Design the arm that carries one motor of a quadcopter. In the craft's plan, from the middle of the four motors, the motor's axis is at (111.5, 96.5). The root lies between a floor plate and a clamp plate and takes M3 screws at (10, 35.5) and (19, 33). The clamp's outer edge crosses the arm about 107 mm from the motor. The opposite arm's root begins at x = 0, and a circuit board reaches y = 24.4.

The motor stands on top with four M3 screws on a 19 mm circle, at 45° to the arm; 16 mm circles should fit too. Its shaft end needs a 7 mm hole. The bell is 34 mm across and should not be the first thing to hit a wall. Three wires run along the top.

Thrust is 28 N upward. The two neighbouring corners are mirror images of this one, and a single part for all four would be welcome: 80,000 a year.

Bending at the clamp governs: 28 N x 107 mm = 3.0 N m. A section 13 mm wide and 5 mm thick has 54 mm³, so it sees 55 MPa, a ninth of the yield strength of 7075-T6. Stiffness sets the thickness; the motor lifts about 1.4 mm, and a 4 mm arm would nearly double that. The moment falls toward the motor, so the arm tapers to 9 mm at the neck. That neck stays bent only from about 19 N m.

Routed from sheet, the arm is the same from both faces. Turned over, it becomes the other hand, so one part serves all four corners.

The root widens round its two screws, ends on the craft's centre line and there stops at y = 28, which is 3.6 mm from the board. The motor holes are short slots that take 16 and 19 mm circles. Beyond the motor the arm runs on to a blunt point, almost 10 mm past the bell, with a triangular window to save weight. That lead holds along the arm. Toward a wall straight ahead, the arm reaches 16.6 mm from the motor's axis and the bell 17, so there only the propeller meets the wall before the bell.

The part in OpenSCAD (millimetres):

```openscad
// Arm. The origin is on the motor's axis, at the arm's underside; x points outward along the arm, at 33 degrees to the x of the craft's plan.

$fn = 96;

MOTOR_X = 111.5;
MOTOR_Y = 96.5;
ARM_ANGLE = 33;
ARM_T = 5;
M3_CLEAR = 3.2;
MID_POST = [10, 35.5];
ARM_NUT = [19, 33];
ROOT_Y = 28;  // the root's edge at the centre line, 3.6 clear of the circuit board
// the arm's taper: from the motor, half width
NECK = [-20, 4.5];
SHOULDER = [-106, 6.5];
ARM_TIP_HALF = [[-12.5, 5.4, 10], [-7.3, 11.3, 3.6], [0, 7.6, 4], [6.7, 11.2, 3.4], [11, 8.9, 2.5], [20.5, 7, 12]];
ARM_TIP = [28, 0, 3];
ARM_ROOT = [[12, 40.6, 6], [0.05, 38, 1], [0.05, ROOT_Y, 1], [13, ROOT_Y, 6], [22.7, 26.5, 3]];  // in the craft's plan; wider at the screws, and the pair butts on the centre line
GUARD_WINDOW = [[12, -4.7], [22.6, 0], [12, 4.7]];
GUARD_CORNER_R = 1.6;
// motor feet: 4 x M3 on a 19 or 16 circle
MOTOR_PCD = 19;
SMALL_PCD = 16;
SHAFT_HOLE = 7;
eps = 0.01;

function unit(v) = v / norm(v);

// The arc that rounds corner p, between the corners before and after it.
function corner_arc(before, p, after, r) =
    let (
        a = unit(before - p),
        b = unit(after - p),
        half = acos(a * b) / 2,
        centre = p + unit(a + b) * r / sin(half),
        side = b[0] * a[1] - b[1] * a[0] > 0 ? 1 : -1,
        start = atan2(side * a[0], -side * a[1]),
        sweep = 180 - 2 * half,
        steps = max(2, ceil($fn * sweep / 360))
    )
    [for (i = [0 : steps])
        let (t = start + side * sweep * i / steps)
        centre + r * [cos(t), sin(t)]];

// An outline from corners [x, y, radius].
function rounded(corners) =
    let (n = len(corners), points = [for (c = corners) [c[0], c[1]]])
    [for (k = [0 : n - 1])
        each corner_arc(points[(k + n - 1) % n], points[k], points[(k + 1) % n], corners[k][2])];

function reversed(list) = [for (i = [len(list) - 1 : -1 : 0]) list[i]];

// A place of the craft's plan, measured from the middle of the four motors, in the arm's own axes.
function on_arm(p) =
    let (x = p[0] - MOTOR_X, y = p[1] - MOTOR_Y)
    [x * cos(ARM_ANGLE) + y * sin(ARM_ANGLE), y * cos(ARM_ANGLE) - x * sin(ARM_ANGLE)];

side = concat([[NECK[0], NECK[1], 25]], ARM_TIP_HALF);
root = concat(
    [[SHOULDER[0], SHOULDER[1], 10]],
    [for (c = ARM_ROOT) let (p = on_arm(c)) [p[0], p[1], c[2]]],
    [[SHOULDER[0], -SHOULDER[1], 5]]
);

module outline() {
    polygon(rounded(concat([for (c = side) [c[0], -c[1], c[2]]], [ARM_TIP], reversed(side), root)));
}

module guard_window() {
    offset(r = GUARD_CORNER_R)
        offset(delta = -GUARD_CORNER_R)
            polygon(GUARD_WINDOW);
}

module motor_slots() {
    for (angle = [45 : 90 : 315])
        rotate(angle)
            hull()
                for (pcd = [SMALL_PCD, MOTOR_PCD])
                    translate([pcd / 2, 0])
                        circle(d = M3_CLEAR);
}

difference() {
    linear_extrude(height = ARM_T)
        difference() {
            outline();
            guard_window();
            motor_slots();
        }
    translate([0, 0, -eps])
        cylinder(h = ARM_T + 2 * eps, d = SHAFT_HOLE);
    for (p = [MID_POST, ARM_NUT])
        translate([on_arm(p)[0], on_arm(p)[1], -eps])
            cylinder(h = ARM_T + 2 * eps, d = M3_CLEAR);
}
```
